Under a hospital stand, flat links carry a foot lever's motion to four cams. This part is the pivot at each end of a link.

- It hangs from a reamed 8 mm through hole in a steel plate. Half the pins hang in plate 4.76 mm thick, half in 9.53 mm; one design serves both.
- Above the thicker plate only 1.5 mm is free. Below either plate there is 15 mm.
- The link is 3.04 mm thick with a reamed 8 mm hole. Its upper face runs 1 mm below the plate. A washer, 8.4 × 16 × 1.6 mm, lies under it. Both are as rolled.
- The link swings freely and can be taken off from below.
- Worst pull, with one link taking the whole lever: 1.75 kN, sideways.
- Wet floors and cleaning agents.
- 800 a year.

The pin works wet and can't be painted where the link runs, so it is turned from 303 stainless bar, in two chuckings.

The upper end is 8.04 mm in diameter, a press fit in the reamed hole. It is 4.76 mm long: flush in the thin plate, and inside the thick one. A collar, 11 mm across and 1 mm thick, stops the pin at the plate and sets the link's height.

Below it the journal is 7.92 mm, which leaves the link 0.08 mm to turn. A groove for a standard 6 mm E-clip holds washer and link, with 0.4 mm of end play for the scatter of rolled plate. The clip comes off sideways from below.

With the link at the bottom of its play, the pull acts 2.9 mm from the plate: 1750 × 2.92 / 51 = 100 MPa in bending, which the bar bears. The pin ends 8.3 mm below the plate, well inside the room.

The model, in OpenSCAD:

```openscad
// Link pin.

$fn = 96;

CRANK_T = 4.76;
LINK_T = 3.04;
PIN_D = 8;
PIN_COLLAR = 1;
LINK_WASHER = [8.4, 16, 1.6];  // ISO 7089 M8
LINK_END_PLAY = 0.4;  // between link and washer, which are both as rolled
E_CLIP = [12, 0.7];  // DIN 6799 for groove 6: outside, thickness

PIN_RUN_R = PIN_D / 2 - 0.04;
PIN_PRESS_R = PIN_D / 2 + 0.02;
PIN_CLIP_Z = -PIN_COLLAR - LINK_T - LINK_WASHER[2] - LINK_END_PLAY - E_CLIP[1];

// A DIN 6799 groove that begins at z, in a profile that runs upward.
function groove_profile(r, groove, z) =
    let (width = E_CLIP[1] + 0.05)
    [[r, z], [groove / 2, z], [groove / 2, z + width], [r, z + width]];

LINK_PIN_PROFILE = concat(
    [
        [0, PIN_CLIP_Z - 1.6],
        [PIN_RUN_R - 0.4, PIN_CLIP_Z - 1.6],
        [PIN_RUN_R, PIN_CLIP_Z - 1.2]
    ],
    groove_profile(PIN_RUN_R, 6, PIN_CLIP_Z),
    [
        [PIN_RUN_R, -PIN_COLLAR],
        [5.5, -PIN_COLLAR],
        [5.5, 0],
        [PIN_PRESS_R, 0],
        [PIN_PRESS_R, CRANK_T - 0.5],
        [PIN_PRESS_R - 0.3, CRANK_T],
        [0, CRANK_T]
    ]
);

rotate_extrude()
    polygon(LINK_PIN_PROFILE);
```
